Six reagents, at least 1.5 ml each, are pipetted into this cartridge, which is clamped in a dosing head, later rinsed with water and used again. From its centre on the holder's floor, the chambers lie at 11 mm pitch, 3 × 2, each over a steel needle with its tip 2 mm up and a 1.5 mm hub with a 2.2 mm collar from 7.5 to 13 mm up; a 37 × 26 mm rubber sheet presses on the rim 36 mm up with an estimated 280 N. The bay is 34.5 mm wide between cheeks 21.5 mm high, with a stop 11.6 mm behind; only the right cheek has a slot, 22 mm out, 13.5 mm up and open from the front to 6 mm ahead; the gate closes 20 mm ahead, and springs above the cheeks, which reach 3.5 mm ahead of the centre and behind it, leave 19.3 mm to either side. Users must not touch the needles or load it reversed; 200 go out with instruments yearly, and spares sell by the thousand.

Sales by the thousand justify an injection mould. I chose polypropylene, which stands rinsing and reuse, moulded round the six needles so that each collar is locked in.

The chambers taper from 9.6 to 9.2 mm square for draft. They hold 9.4² × 19.5 mm = 1.7 ml, plus 0.1 ml in a funnel that leads the last liquid to the needle.

A skirt forms the foot and reaches 2 mm past the needle tips, so the bench meets the skirt first. Alone it doesn't keep fingers out: its mouth is 31.5 × 20.5 mm, and a fingertip that enters it meets the needles. So a 1 mm polypropylene plate closes the mouth, with a 4 mm hole under each needle; the tips stand 1 mm above the plate. A fingertip of 6 mm radius dips 6 − √(6² − 2²) = 0.3 mm into such a hole, which leaves 1.7 mm to the needle for soft skin to bulge. The mould's core draws out through the mouth, so the plate is a separate piece, welded in afterwards, flush with the foot. Water that stays behind it after a rinse is shaken out through the holes. The skirt also carries the seal's load: 280 N / 86 mm² = 3.3 MPa at its narrow lower edge, even with no help from the plate.

Round the rim runs a flange of 36.4 × 28 × 2 mm, which gives the rubber a broad land and clears the springs by 1.1 mm.

A fin at the front serves as a grip and ends 0.3 mm from the gate, which pushes the cartridge home. A rib on the right fits the slot; reversed, it hits the plain cheek.

The model, in CadQuery:

```python
"""Cartridge. It stands on a skirt that reaches past the needles.

Heights count from the holder's underside, 5.5 mm below its floor.
"""

import cadquery as cq

PLAY = 0.3


def grid(xs, ys):
    return [(x, y) for y in ys for x in xs]


def span(size, middle=0):
    return middle - size / 2, middle + size / 2


CELL, CELL_WALL, CELL_DRAFT, SKIRT_WALL, SKIRT_DRAFT = 11, 1.4, 0.2, 1.1, 0.35
CELLS = grid((-CELL, 0, CELL), span(CELL))
CARTRIDGE_Z, FUNNEL, CELL_FLOOR = (13, 21.5, 41.5), 3.8, 18.5  # nipple, funnel and rim
SEAL_LAND = (36.4, 28, 2)  # the flange round the rim, on which the seal is squeezed
NEEDLE_TIP, HUB_D, COLLAR_D = 7.5, 1.5, 2.2
HOLDER_Y = (-20, 11.6, 37)
FLOOR = 5.5
GUARD = (1, 4)  # plate welded into the skirt's mouth, to keep fingers off the needles: thickness, holes
SIDE_KEY = (21.2, -9.5, 20)  # outer lower corner of the rib that stops a reversed cartridge


def at_cells(body):
    return cq.Workplane("XY").pushPoints(CELLS).eachpoint(lambda loc: body.val().moved(loc))


def square_loft(*steps):
    """A body through (height, width, depth, corner radius) steps."""
    sections = [
        cq.Sketch().rect(w, d).vertices().fillet(r).moved(cq.Location(cq.Vector(0, 0, z)))
        for z, w, d, r in steps
    ]
    return cq.Workplane("XY").placeSketch(*sections).loft(ruled=True)


def cell_rooms():
    """Enzyme, substrate and four nucleotides."""
    (_, funnel, rim), room = CARTRIDGE_Z, CELL - CELL_WALL
    return at_cells(
        square_loft(
            (CELL_FLOOR, 2.2, 2.2, 0.8),
            (funnel + 0.5, room - 2 * CELL_DRAFT, room - 2 * CELL_DRAFT, 0.8),
            (rim, room, room, 0.8),
        )
    )


def needle_body():
    """The cartridge is moulded round the hub, whose collar holds it both ways."""
    hub = CARTRIDGE_Z[0]
    collar = cq.Workplane("XY", origin=(0, 0, hub + 2)).circle(COLLAR_D / 2).extrude(1)
    return (
        cq.Workplane("XZ")
        .polyline([
            (0, NEEDLE_TIP),
            (0.1, NEEDLE_TIP),
            (0.25, NEEDLE_TIP + 0.5),
            (0.25, hub),
            (HUB_D / 2, hub),
            (HUB_D / 2, CELL_FLOOR),
            (0, CELL_FLOOR),
        ])
        .close()
        .revolve(360, (0, 0, 0), (0, 1, 0))
        .union(collar)
    )


nipple, funnel, rim = CARTRIDGE_Z
out = CELL + CELL_WALL - 2 * CELL_DRAFT
tip, ceiling = out - 2 * FUNNEL, funnel - 0.3


def step(z, inset):
    return z, 3 * CELL + CELL_WALL - 2 * inset, 2 * CELL + CELL_WALL - 2 * inset, 1


shell = square_loft(
    step(FLOOR, SKIRT_DRAFT + 0.3), step(FLOOR + 0.3, SKIRT_DRAFT), step(rim, 0)
).cut(
    square_loft(
        step(FLOOR + GUARD[0], SKIRT_DRAFT + SKIRT_WALL),
        step(ceiling, SKIRT_DRAFT + SKIRT_WALL + CELL_DRAFT),
    )
)

funnels = at_cells(square_loft((funnel - FUNNEL, tip, tip, 1), (ceiling, out - 0.6, out - 0.6, 1)))
nipples = at_cells(
    cq.Workplane(obj=cq.Solid.makeCone(1.8, 2, funnel - FUNNEL - nipple, pnt=cq.Vector(0, 0, nipple)))
)

# the fin that fingers pull and the gate pushes
fin_length = -HOLDER_Y[0] - PLAY - CELL
fin = (
    cq.Workplane("XY", origin=(0, 0, rim))
    .moveTo(0, -CELL - fin_length / 2)
    .rect(CELL_WALL, fin_length)
    .workplane(offset=funnel + 2 - rim)
    .moveTo(0, -CELL - (fin_length - CELL_DRAFT) / 2)
    .rect(CELL_WALL - 2 * CELL_DRAFT, fin_length - CELL_DRAFT)
    .loft()
)

key_length = SIDE_KEY[0] - 1.5 * CELL
side_key = (
    cq.Workplane("XY", origin=(0, 0, rim))
    .moveTo(1.5 * CELL + key_length / 2, SIDE_KEY[1])
    .rect(key_length, CELL_WALL)
    .workplane(offset=SIDE_KEY[2] - rim)
    .moveTo(1.5 * CELL + (key_length - CELL_DRAFT) / 2, SIDE_KEY[1])
    .rect(key_length - CELL_DRAFT, CELL_WALL - 2 * CELL_DRAFT)
    .loft()
)

seal_land = (
    cq.Workplane("XY", origin=(0, 0, rim - SEAL_LAND[2]))
    .box(*SEAL_LAND, centered=(True, True, False))
    .edges("|Z")
    .fillet(2)
)

result = (
    shell.union(funnels)
    .union(nipples)
    .union(fin)
    .union(side_key)
    .union(seal_land)
    .cut(cell_rooms())
    .cut(at_cells(needle_body()))
    .cut(at_cells(cq.Workplane("XY", origin=(0, 0, FLOOR)).circle(GUARD[1] / 2).extrude(GUARD[0])))
)
```
